- Closes the lower end of a vertical axis housing, guides the ball screw's end and stops the carriage.
- Datum: housing's back, mid-width, lower end; y negative to the front, z up.
- Housing: x ±51, y 0 to −80; M3 threads at (±46.5, −5.5) and (±48.3, −74).
- Ball screw: axis at y −48, journal 10 mm, 5 long below z 0, with a 10 x 19 x 5 bearing pressed on. The other end is fixed, so this one must slide as the screw warms.
- Front cover: back at y −81; M4 screws at x ±15, z 5.
- Carriage: its edge, y −22 to −28.5, may come down to z 8 with 1.75 J. Stock urethane buffers are 10 wide and 8 high, with M3 studs, for 0.6 J each.
- A tool plate moves in front of y −93.
- Make 120 a year.

One plate does three jobs, and its bearing seat must lie true to the housing. It is milled from 6061 and anodised. Milling alone can't place it: the 3.4 mm screw holes leave the plate 0.2 mm each way. So its M3 screws are tightened last, with the carriage at its lowest, where the nut holds the ball screw in line.

The plate is 8 mm thick and follows the housing's outline, running forward to y −84 under the cover, 9 mm clear of the tool plate. The bearing's seat is 19 mm H7 and 5.5 mm deep, so the outer ring has 0.5 mm to slide. Below it a 14 mm hole leaves a 2.5 mm shoulder.

1.75 J needs three buffers, if their whole faces are struck. But the carriage's edge is 6.5 mm thick and covers only about 73% of each 10 mm buffer, so three would take about 1.3 J, 0.4 J too little. The plate therefore carries five, which take about 2.2 J. Their M3 threads stand in a row at y −26.5, 14 mm apart, under the carriage's edge. At 8 mm high the buffers meet it exactly at its lowest place.

A lug, 44 mm wide, 7 thick and 10 high, rises behind the cover with two M4 threads, so the cover's screws go in from the front.

The model, in CadQuery:

```python
"""Z foot."""

import cadquery as cq

BOTH = (-1, 1)
CLEARANCE = {2: 2.4, 3: 3.4, 4: 4.5, 5: 5.5, 6: 6.6, 8: 9.0}
LEAD_IN = 0.4
BUFFER_PITCH = 14
Z_HALF = 51
Z_DEPTH = 80
Z_PORTS = [(s * x, y) for s in BOTH for x, y in ((46.5, -5.5), (48.3, -74))]
Z_END_T, Z_LUG, Z_COVER_BACK, Z_COVER_T, Z_COVER_HALF, Z_COVER_SCREW = 8, (22, 7, 10), -81, 3, 39.5, (15, 5)
SCREW_Y = -48
FLOATING_BEARING = (10, 12.9, 19, 5)
Z_FOOT_BUFFER_Y = -26.5
Z_FOOT_BUFFERS = [(k * BUFFER_PITCH, Z_FOOT_BUFFER_Y) for k in range(-2, 3)]  # under the carriage's edge, which covers 73% of each


def whole(half):
    """An outline from its half on the positive side of the first coordinate."""
    return half + [(-p[0], *p[1:]) for p in reversed(half)]


def z_end(inward):
    """A plate on the housing's end, with a lug for the cover; inward is 1 at the foot and -1 at the top."""
    half, thick, high = Z_LUG
    plate = (
        cq.Workplane("XY")
        .polyline(whole([(Z_HALF, 0), (Z_HALF, -Z_DEPTH), (Z_COVER_HALF - 4, Z_COVER_BACK - Z_COVER_T)]))
        .close()
        .pushPoints(Z_PORTS)
        .circle(CLEARANCE[3] / 2)
        .extrude(-inward * Z_END_T)
        .edges("|Z and (>X or <X)")
        .fillet(2)
    )
    lug = (
        cq.Workplane("XZ", origin=(0, Z_COVER_BACK, 0))
        .moveTo(0, inward * high / 2)
        .rect(2 * half, high)
        .pushPoints([(s * Z_COVER_SCREW[0], inward * Z_COVER_SCREW[1]) for s in BOTH])
        .circle(4 / 2)
        .extrude(-thick)
    )
    return plate.union(lug)


foot = (
    z_end(1)
    .copyWorkplane(cq.Workplane("XY"))
    .pushPoints([(0, SCREW_Y)])
    .cboreHole(14, FLOATING_BEARING[2], FLOATING_BEARING[3] + 0.5)  # 6800, H7
    .edges(cq.selectors.NearestToPointSelector((0, SCREW_Y, 0)))
    .chamfer(LEAD_IN)
    .copyWorkplane(cq.Workplane("XY"))
    .pushPoints(Z_FOOT_BUFFERS)
    .hole(3)
)

result = foot
```
